Fingers lift a 3 kg bench generator through an opening in its hood. We need the piece that closes this grip from inside, so that nobody reaches the live parts behind it.

The hood is flame-retardant PC-ABS, 3 mm thick, and slopes at 30° there. Datum: the opening's centre on the wall's flat inner face. The opening measures 90 mm across and 30 mm along the slope. Fingers curl up-slope under the wall and need at least 20 mm there, and 20 mm of depth. The flat face runs 25 mm down-slope and 60 mm up-slope from the datum.

The hood's wall takes the lift; only finger pressure lands on this piece. Volume: 1,500 a year.

This is a closed cup with a flat rim. It is moulded in the hood's own PC-ABS, so solvent cement can join the two, and it matches the hood's fire rating.

Inside, the cup is 96 x 54 mm at its mouth and 22 mm deep. Set 12 mm up-slope of the opening's centre, it leaves about 24 mm of room under the wall for the fingertips. At the lower side its mouth is level with the opening's edge.

The rim reaches 6 mm beyond the mouth all round and is 2 mm thick, which gives the cement its area. It ends 21 mm down-slope, inside the flat face. The walls are 2 mm throughout, so they cool evenly. Two degrees of draft let a plain two-part mould open along the cup's depth. The floor's edge is rounded 3 mm inside and 5 mm outside, which keeps the wall even and leaves no sharp corner for dirt.

CAD program (FreeCAD, mm):

```python
"""Handle pocket. Closes the handle's opening from inside; the fingers lift by the housing's own wall.

The origin is the centre of the cup's mouth, on the wall's inner face and 12 mm up-slope of the opening's centre; z points into the hood.
"""

import math

import FreeCAD as App
import Part
from FreeCAD import Vector

GRIP_R = 6
POCKET, POCKET_WALL, POCKET_RIM = (96, 54, 22), 2, 6
TAPER = math.tan(math.radians(2))

w, length, depth = POCKET


def rounded_rectangle(over, z):
    """The pocket's outline, grown by over, at height z."""
    x, y, r = w / 2 + over, length / 2 + over, GRIP_R + over
    cx, cy = x - r, y - r
    up = Vector(0, 0, 1)
    return Part.Wire([
        Part.makeLine(Vector(x, -cy, z), Vector(x, cy, z)),
        Part.makeCircle(r, Vector(cx, cy, z), up, 0, 90),
        Part.makeLine(Vector(cx, y, z), Vector(-cx, y, z)),
        Part.makeCircle(r, Vector(-cx, cy, z), up, 90, 180),
        Part.makeLine(Vector(-x, cy, z), Vector(-x, -cy, z)),
        Part.makeCircle(r, Vector(-cx, -cy, z), up, 180, 270),
        Part.makeLine(Vector(-cx, -y, z), Vector(cx, -y, z)),
        Part.makeCircle(r, Vector(cx, -cy, z), up, 270, 360),
    ])


def tapered_block(over, height):
    """A block on z = 0 whose walls lean inwards."""
    bottom = rounded_rectangle(over, 0)
    top = rounded_rectangle(over - height * TAPER, height)
    return Part.makeLoft([bottom, top], True, True)


def round_top(block, height, radius):
    """Fillet the edges around the block's top."""
    edges = [e for e in block.Edges if e.CenterOfMass.z > height - 0.1]
    return block.makeFillet(radius, edges)


rim = tapered_block(POCKET_RIM, POCKET_WALL)
outside = round_top(tapered_block(POCKET_WALL, depth + POCKET_WALL), depth + POCKET_WALL, 3 + POCKET_WALL)
inside = round_top(tapered_block(0, depth), depth, 3)

pocket = rim.fuse(outside).removeSplitter().cut(inside)

result = pocket
Part.show(result)
```
